Between a motor's aluminium frame and its rear bracket there is a 10 mm gap, which this ring closes. The three-phase plug, at 200 V, comes in through its side.

Measure from the shaft axis and the ring's front face, y toward the cables. The neighbours' outline is four flats 79.6 mm across, 51.6 mm wide, with a round wall between. Inside lies a circuit board 71.4 mm across, at 1.6 to 3.2 mm. The plug's socket stands on it, up to 7.6 mm, at x −12.3 to −0.7 and y 26.2 to 33.6. Rotor parts up to 46 mm across pass through.

On radius 41.75 mm are four screws in steel sleeves, 5.8 mm outside and 10 mm long, at 31.5° and every 90°, and 4 mm dowels at 238.5° and 328.5°. Sleeves and dowels carry all housing loads. The plug, 10.2 × 3.2 mm, enters the +y flat at x −6.5, z 5.4. A cable cap stands on that flat, with a rubber seal under it round the plug's way in. Its two 2.2 mm tapping screws enter 4.9 mm at z 7.7, x −15.5 and 2.5. An O-ring of 60.9 mm mean diameter presses on the rear face. Yearly need: 60,000.

Conductors at 200 V pass through the wall, so an insulating, flame-retardant plastic saves separate insulation: PBT-GF30 V0, moulded. The screws' sleeves carry the clamping load, so the plastic can't creep under it.

The bore narrows from 72.3 mm at the front to 72 mm at the lip. It clears the board by 0.4 mm a side and leaves 3.7 mm of wall at the flats. At the rear, a lip 2.2 mm thick reaches in to 57.8 mm diameter and backs the O-ring over its whole contact.

One slide from the cable side forms the window, 10.9 × 3.7 mm, and both pilot holes, 5.5 mm deep. The hole at x 2.5 is deeper than the wall there, so a small boss stands inside behind it. The ends of the flats would be thick lumps that sink as they cool. I core them with 3.6 mm holes, 8 mm deep, except one of 5 mm that stops before a screw of the cable cap.

CAD program (CadQuery, mm):

```python
"""Terminal ring. z = 0 is its front face; RING_Z, STACK_Z, LINK_Z, WINDOW_Z and CAP_Z count from the motor's mounting face, 78 mm before it."""

import math
import cadquery as cq

FLANGE = 80
FLAT_W = 52  # each of the four flats, between the corner reliefs
EDGE_R = 1.5
WALL_SET_IN = 0.5  # of the round wall in the reliefs, under the flats: DIN 974-1 room for the heads of the M6 bolts that hold the motor's flange
FRONT_L = 23
FRAME_L = 55
RING_L = 10
BODY_FLATS = 79.6  # across the flats, at the front face
DRAFT = 0.5
RING_Z = FRONT_L + FRAME_L
TIE_CIRCLE = 83.5
TIE_ANGLE = 31.5
LIMITER_D = 5.8
DOWEL_D = 4
DOWEL_ANGLE = 270 - TIE_ANGLE
TAPPING_PILOT = 1.8
BORE_DRAFT = 1
RING_BORE, RING_LIP, RING_LIP_BORE = 72, 2.2, 57.8
RING_BOSS, RING_PILOT_DEPTH = 4.6, 5.8  # for the cap's rear screws
WINDOW_W, WINDOW_L = 10.9, 3.7  # way in for the motor plug
LIGHTENING_D = 4.5  # cored holes in thick corners
CORING_D, CORING_ALONG, CORING_OUT, CORING_DEPTHS = 3.6, 15.5, 36.3, (5, 8)  # and beside them; the short one lies before a screw of the cap
STACK_Z, LAYERS, SHEET_T = 20, 100, 0.5
OUTER_CHEEK = (1.5, 21, 9.6)
BOARD_T = 1.6
MOTOR_SOCKET = (11.6, 7.4, 4.4)
STACK_L = LAYERS * SHEET_T
LINK_Z = STACK_Z + STACK_L + OUTER_CHEEK[2]
WINDOW_Z = LINK_Z + BOARD_T + MOTOR_SOCKET[2] / 2
LAND = 1.3
CAP_X, CAP_Z = -6.5, 76
CAP_SCREWS = ((-9.7, -9), (9.7, -9), (9.7, 9))  # along and across the cap


def slope(length, angle=DRAFT):
    return length * math.tan(math.radians(angle))


def polar(radius, angle):
    return radius * math.cos(math.radians(angle)), radius * math.sin(math.radians(angle))


def around(circle, count, start):
    return [polar(circle / 2, start + k * 360 / count) for k in range(count)]


TIES = around(TIE_CIRCLE, 4, TIE_ANGLE)
FREE_CORNERS = around(TIE_CIRCLE, 4, DOWEL_ANGLE)
DOWELS = FREE_CORNERS[:2]


def body_outline(flats):
    """Four flats, with a round wall in the reliefs between them."""
    width = FLAT_W - (FLANGE - flats)
    return (
        cq.Sketch()
        .circle(flats / 2 - WALL_SET_IN)
        .rect(0.9 * flats, 0.9 * flats, mode="i")
        .rect(flats, width)
        .rect(width, flats)
        .clean()
        .vertices()
        .fillet(EDGE_R)
        .reset()
    )


def ring_room():
    lip, bore, under = RING_LIP_BORE / 2, RING_BORE / 2, RING_L - RING_LIP
    along, across = CAP_SCREWS[2]
    room = (
        cq.Workplane("XZ")
        .polyline([(0, 0), (bore + slope(under, BORE_DRAFT), 0), (bore, under), (lip, under), (lip - slope(RING_LIP, 1), RING_L), (0, RING_L)])
        .close()
        .revolve(360, (0, 0, 0), (0, 1, 0))
        .edges(cq.selectors.RadiusNthSelector(-2))
        .fillet(0.3)
    )
    # boss, where the wall is too thin for the cap's screw
    boss = (
        cq.Workplane("XY", origin=(CAP_X + across, FLANGE / 2 - RING_PILOT_DEPTH - LAND + RING_BOSS / 2, under))
        .placeSketch(cq.Sketch().rect(RING_BOSS, RING_BOSS).vertices().fillet(1).reset())
        .extrude(CAP_Z + along - RING_BOSS / 2 - RING_Z - under, taper=BORE_DRAFT)
    )
    return room.cut(boss)


def ring_side_holes():
    """The window for the motor plug, and the pilot holes of the cap's rear screws."""
    window = (
        cq.Workplane("ZX", origin=(CAP_X, FLANGE / 2, WINDOW_Z - RING_Z))
        .placeSketch(cq.Sketch().rect(WINDOW_L, WINDOW_W).vertices().fillet(0.4).reset())
        .extrude(-7.5, taper=DRAFT)
    )
    pilots = (
        cq.Workplane("ZX", origin=(0, FLANGE / 2, -RING_Z))
        .pushPoints([(CAP_Z + along, CAP_X + across) for along, across in CAP_SCREWS[1:]])
        .circle(TAPPING_PILOT / 2 + 0.03)
        .extrude(-RING_PILOT_DEPTH, taper=DRAFT)
    )
    return window, pilots


def ring_body():
    return cq.Workplane("XY").placeSketch(body_outline(BODY_FLATS)).extrude(RING_L, taper=DRAFT)


moulding = ring_body().cut(ring_room())
for places, d in ((TIES, LIMITER_D + 0.05), (DOWELS, DOWEL_D + 0.15), (FREE_CORNERS[2:], LIGHTENING_D)):
    moulding = moulding.cut(
        cq.Workplane("XY").pushPoints(places).circle(d / 2 + slope(RING_L)).extrude(RING_L, taper=DRAFT)
    )
for x, y in ((CORING_OUT, CORING_ALONG), (CORING_ALONG, CORING_OUT)):
    moulding = moulding.cut(
        cq.Workplane("XY").rarray(2 * x, 2 * y, 2, 2).circle(CORING_D / 2).extrude(CORING_DEPTHS[1], taper=BORE_DRAFT)
    )
moulding = moulding.union(
    cq.Workplane("XY", origin=(-CORING_ALONG, CORING_OUT, CORING_DEPTHS[0]))
    .circle(CORING_D / 2)
    .extrude(CORING_DEPTHS[1] - CORING_DEPTHS[0])
)
for tool in ring_side_holes():
    moulding = moulding.cut(tool)

result = moulding
```
